Two laminated strips must be joined into one rigid crank that swings a wing 27.5° each way at 330 Hz. The distance between them is the crank's length, so your piece sets the wing's stroke.

Datum: midway between the strips and at half their height, with x along them from their shoulders. The strips stand parallel, with mid-planes 0.6 mm apart, each 0.215 mm thick. Up to x 0 they are 1.8 mm tall, from z -0.9 to 0.9. From x 0 to 0.32 they run on from z -0.55 to 0.9 only, and the shoulder that this leaves at the lower edge should stop on you; its inside corner has a 0.08 mm radius. Past x 0.32 only a prong of each strip goes on, above z 0.36. The wing's root packing starts between the strips at x 0.40.

One strip pushes and the other holds, with up to 0.6 N along x. The piece swings with the wing, so keep it small. It is glued in; we need 80 a year.

A plate standing across the strips can set their distance by its own cut edges, with no jig dimension in between. It is laser-cut from cross-ply carbon, 0.32 mm thick, which leaves 0.08 mm to the wing's packing.

The blank is 0.815 × 1.8 mm, flush with the outer faces of the strips. A notch in each side takes one strip and leaves a core of 0.365 mm. The strips' inner faces are 0.385 mm apart, so each has 0.01 mm for glue. The notches are open at the top and stop at z -0.64. Below that the plate keeps its full width, and this 0.26 mm foot is what the shoulders should stop on.

With 0.6 N at the full 0.6 mm arm, the plate bends under 0.36 N·mm on 1.8 × 0.32² / 6 = 0.031 mm³, about 12 MPa. The notch ends have 0.08 mm corners, clear of the strips' lower edges at z -0.55. The rounds in the strips' shoulders reach down to z -0.63, 0.01 mm above the notch ends. At the strips' inner faces they meet the notch corners first and hold the shoulders off the foot: by about 0.006 mm with 0.01 mm of glue at the core, but by about 0.04 mm where a strip lies against it. So as drawn the shoulders miss their stop, and the two strips can be out of register. The notches must end at z -0.72 instead: their corners then reach up to z -0.64 only, 0.01 mm below the rounds, and a foot of 0.18 mm is left for the shoulders.

The part in OpenSCAD (millimetres):

```openscad
// Main block, built flat about its centre: x runs across the strips, y is the brief's z, and z is the brief's x less 0.16.

$fn = 96;

PLATE = 0.16;  // carbon sheet of the frames
DOUBLE = 2 * PLATE;
SKIN = 0.07;  // carbon on each side of a flexure film
BOND = 0.012;  // sheet adhesive, tacked on the carbon and cut with it; left as a gap
MIL = 0.0254;
MAIN_FILM = 2 * MIL;  // stays elastic at full stroke with the wing's inertia on it
GLUE_GAP = 0.01;  // on each side of a sheet in its slot
SLOT = PLATE + 2 * GLUE_GAP;
CORNER = 0.08;  // inside corners leave room for the beam; on a tab's tip it is the lead-in
SHOULDER = 0.35;  // on a cheek; it stops on the block, so that the two strips of a linkage are in register
MAIN_CRANK = 0.6;
MAIN_WIDTH = 1.8;
MAIN_HALF = MAIN_FILM / 2 + BOND + SKIN;  // half a laminate's thickness
crank = MAIN_CRANK;
half = MAIN_HALF;
width = MAIN_WIDTH;
low = SHOULDER - MAIN_WIDTH / 2;
high = MAIN_WIDTH / 2;

module rounded_rectangle(size, r) {
    offset(r = r)
        offset(delta = -r)
            square(size, center = true);
}

module block() {
    linear_extrude(height = DOUBLE, center = true)
        difference() {
            square([crank + 2 * half, width], center = true);
            for (s = [1, -1])
                translate([s * (crank / 2 + half), (low + high) / 2])
                    rounded_rectangle([4 * half + 2 * GLUE_GAP, high - low + SLOT], CORNER);
        }
}

block();
```
